Inside a drone's battery the bare metal links on the cell ends carry up to 25 V, and thin measuring wires run across them. Something has to keep the two apart.
- Two faces, one at each end of the cells. Links cover 146.5 x 36.5 mm on the larger one.
- Origin: middle of the links. Five wires are soldered to links at (-45, 7), (-22.5, 9), (0, 11), (22.5, 13) and (45, 15), three on one face and two on the other.
- 4 mm lies between links and case wall, and the wires, about 1 mm thick, share it.
- It must survive vibration, warmth and a chafing wire.
- Two per battery, 200 a year.

Tough, insulating and thin points to fish paper. At 0.5 mm it leaves the wires ample room, and self-adhesive stock needs no fastening. I cut it by laser.

The sheet measures 148 x 42 mm with 5 mm corners. It covers the links by at least 0.75 mm at each end and by 2.75 mm above and below.

Five 3 mm holes let the wires down to their solder joints. Every sheet has all five, so one cutting program does for both faces; for the second face the stock is laid with its adhesive side the other way up. The holes that a face does not use fall in the gaps between its links and bare none of them.

The part in build123d (millimetres):

```python
"""Barrier sheet."""

from functools import cache
from build123d import *

CUT = Mode.SUBTRACT
cell_pitch = 22.5
bridges = [(-1, 0), (1, 1), (-1, 2), (1, 3), (-1, 4)]  # side, first column
barrier_size, barrier_t = (148, 42), 0.5
balance_taps = [((k - 2) * cell_pitch, 7 + 2 * k) for _, k in bridges]  # from the middle of the cells


@cache
def make_barrier_sheet():  # lies over the links; the balance leads run outside it
    with BuildPart() as sheet:
        with BuildSketch():
            RectangleRounded(*barrier_size, 5)
            with Locations(balance_taps):
                Circle(1.5, mode=CUT)
        extrude(amount=barrier_t)
    return sheet.part


result = make_barrier_sheet()
```
